This is the lower deck of a six-rotor drone's hub; 300 are needed a year. From its centre, with x toward the first arm, six hinges at 60° steps each need four M3 holes, at 103.5 and 125.5 mm radius and 12.5 mm to either side. Midway between hinges, panels 1.5 mm thick stand 116.5 mm out, on 5 mm tabs 40 mm apart. Each of four legs has M3 bolts at x = ±78.2, y = ±34 and ±76, and at x = ±44.2, y = ±55. Further M3 patterns (x × y) are 58 × 131 for standoffs, 100 × 160 for tray rods, 45 × 45 for the controller and a spare one of 51 × 203. Battery and camera leads pass through. Standing, each leg brings 14.7 N and 1.9 N m; landings at 1 m/s bring several times more. A hinge pulls or pushes with 156 N in the plate's plane. The shop can't cut carbon sheet.

The legs bend this plate, so they set its thickness. Carbon sheet is ruled out, so I rout it from 3 mm glass-epoxy laminate, with carbide cutters. For phenolic laminate of that thickness I estimate 14 MPa standing but about 110 MPa in a 1 m/s landing on freely sliding skids, which is its limit: it would have no margin in such a landing and might crack at the legs. Thicker phenolic gains little, since a stiffer plate also takes a harder blow. At up to 3.5 times the stiffness, glass-epoxy sees at most 110 × √3.5 ≈ 206 MPa, against a bending strength of about 340 MPa. The plate weighs about 220 g, some 55 g more than in phenolic. It also passes the harder blow on: a landing can bring each leg socket up to 1.9 × 206 / 14 ≈ 28 N m, which I ask the socket's designer to allow for.

The outline is a hexagon 240 mm across flats, its corners clipped at 131.5 mm, 6 mm beyond the outer hinge screws. It leaves 2.6 mm outside the panel slots. Those are 1.75 mm wide with round ends, which the cutter makes directly, and their 5.25 mm straight part takes the 5 mm tab.

Two 40 mm holes, 67 mm either side of centre, pass the leads, and two 40 × 10 mm slots take straps. Seven windows with 5 mm corners save weight: five around the controller's holes, with 6 mm ribs between them, and two near the ends, clear of the legs' load.

The part in FreeCAD (millimetres):

```python
"""Bottom plate."""

from math import cos, radians, sin
import FreeCAD as App
import Part
from FreeCAD import Vector

M3_CLEAR = 3.4
ARMS = 6
ARM_ANGLES = range(0, 360, 360 // ARMS)
SIDE_ANGLES = range(180 // ARMS, 360, 360 // ARMS)
DECK_Z = 304
BOTTOM_T = 3                # glass-epoxy laminate, as it carries the legs; 2 would do in carbon
HUB_FLAT, HUB_CORNER, HUB_FILLET = 120, 131.5, 12
STANDOFFS = (58, 131)
CABLE_HOLE_D, CABLE_HOLE_X = 40, 67
DECK_SLOT_L, DECK_SLOT_W, DECK_SLOT_Y = 40, 10, 48
DECK_HOLES = (51, 203)
BOARD_HOLES = (45, 45)      # flight controller
DECK_WINDOW, DECK_WINDOW_R = 35, 5  # under the flight controller, with a narrow one on each side
DECK_SIDE_WINDOW, DECK_SIDE_WINDOW_R = 16, 31.5  # width, and off the centre
DECK_END_WINDOW_Y = 88      # two more like the middle one, clear of the legs' load
PANEL_R = 116.5
PANEL_T = 1.5
TAB_PITCH = 40
TAB_W = 5
TAB_PLAY = 0.25
PIVOT_R = 149.5
POST_X = (-46, -24)
POST_Y = 12.5
SPLAY, TRACK, LEG_Y = 24, 380, 55
SLEEVE_D = 21
SKID_Z = SLEEVE_D / 2
LEG_L = (DECK_Z - BOTTOM_T - SKID_Z) / cos(radians(SPLAY))
LEG_TOP_X = TRACK / 2 - LEG_L * sin(radians(SPLAY))
LEG_BOLTS = ((17.5, 21), (17.5, -21), (-16.5, 0))  # from the leg's centre on the plate: two outboard, then one inboard
RODS = (100, 160)
Z = Vector(0, 0, 1)


def turned(point, angle):
    """A point of a plane, turned about the origin."""
    c, s = cos(radians(angle)), sin(radians(angle))
    return point[0] * c - point[1] * s, point[0] * s + point[1] * c


def corners(pattern, x=0):
    """The four corners of a rectangular pattern."""
    return [(x + i * pattern[0] / 2, j * pattern[1] / 2) for i, j in ((1, 1), (-1, 1), (-1, -1), (1, -1))]


POSTS = [(x, side * POST_Y) for x in POST_X for side in (1, -1)]
HINGE_HOLES = [turned((PIVOT_R + x, y), a) for a in ARM_ANGLES for x, y in POSTS]
LEG_HOLES = [(i * (LEG_TOP_X + x), j * LEG_Y + i * y) for i in (1, -1) for j in (1, -1) for x, y in LEG_BOLTS]


def fillet_upright(shape, radius):
    """Round the edges that run through the plate's thickness."""
    return shape.makeFillet(radius, [e for e in shape.Edges if e.BoundBox.ZLength > BOTTOM_T / 2])


def polygon(flat, angles):
    """A regular prism, from its radius to a flat and the angles of its corners."""
    radius = flat / cos(radians(180 / ARMS))
    points = [Vector(*turned((radius, 0), a), 0) for a in angles]
    return Part.Face(Part.makePolygon(points + points[:1])).extrude(Z * BOTTOM_T)


def slot(spacing, width):
    """A slot along x, from the distance between its end centres."""
    x, r = spacing / 2, width / 2
    a, b, c, d = Vector(-x, -r, 0), Vector(x, -r, 0), Vector(x, r, 0), Vector(-x, r, 0)
    outline = Part.Wire([
        Part.LineSegment(a, b).toShape(),
        Part.Arc(b, Vector(x + r, 0, 0), c).toShape(),
        Part.LineSegment(c, d).toShape(),
        Part.Arc(d, Vector(-x - r, 0, 0), a).toShape(),
    ])
    return Part.Face(outline).extrude(Z * BOTTOM_T)


def window(length, width):
    """A rounded rectangular opening."""
    box = Part.makeBox(length, width, BOTTOM_T, Vector(-length / 2, -width / 2, 0))
    return fillet_upright(box, DECK_WINDOW_R)


def hole(diameter, x, y):
    return Part.makeCylinder(diameter / 2, BOTTOM_T, Vector(x, y, 0))


def hub_outline():
    hub = polygon(HUB_FLAT, ARM_ANGLES).common(polygon(HUB_CORNER, SIDE_ANGLES))
    return fillet_upright(hub, HUB_FILLET)


def tab_slots():
    tab = slot(TAB_W + TAB_PLAY, PANEL_T + TAB_PLAY).rotated(Vector(), Z, 90)
    return [tab.translated(Vector(PANEL_R, side * TAB_PITCH / 2, 0)).rotated(Vector(), Z, a)
            for a in SIDE_ANGLES for side in (1, -1)]


cuts = tab_slots()
cuts += [hole(CABLE_HOLE_D, side * CABLE_HOLE_X, 0) for side in (1, -1)]

deck_slot = slot(DECK_SLOT_L - DECK_SLOT_W, DECK_SLOT_W)
cuts += [deck_slot.translated(Vector(0, side * DECK_SLOT_Y, 0)) for side in (1, -1)]

deck_window = window(DECK_WINDOW, DECK_WINDOW)
cuts += [deck_window.translated(Vector(0, i * DECK_END_WINDOW_Y, 0)) for i in (-1, 0, 1)]

side_window = window(DECK_SIDE_WINDOW, DECK_WINDOW).translated(Vector(DECK_SIDE_WINDOW_R, 0, 0))
cuts += [side_window.rotated(Vector(), Z, a) for a in range(0, 360, 90)]

cuts += [hole(M3_CLEAR, x, y) for x, y in (
    *HINGE_HOLES, *LEG_HOLES, *corners(STANDOFFS), *corners(RODS), *corners(DECK_HOLES), *corners(BOARD_HOLES))]

plate = hub_outline().cut(cuts)

result = plate
Part.show(result)
```
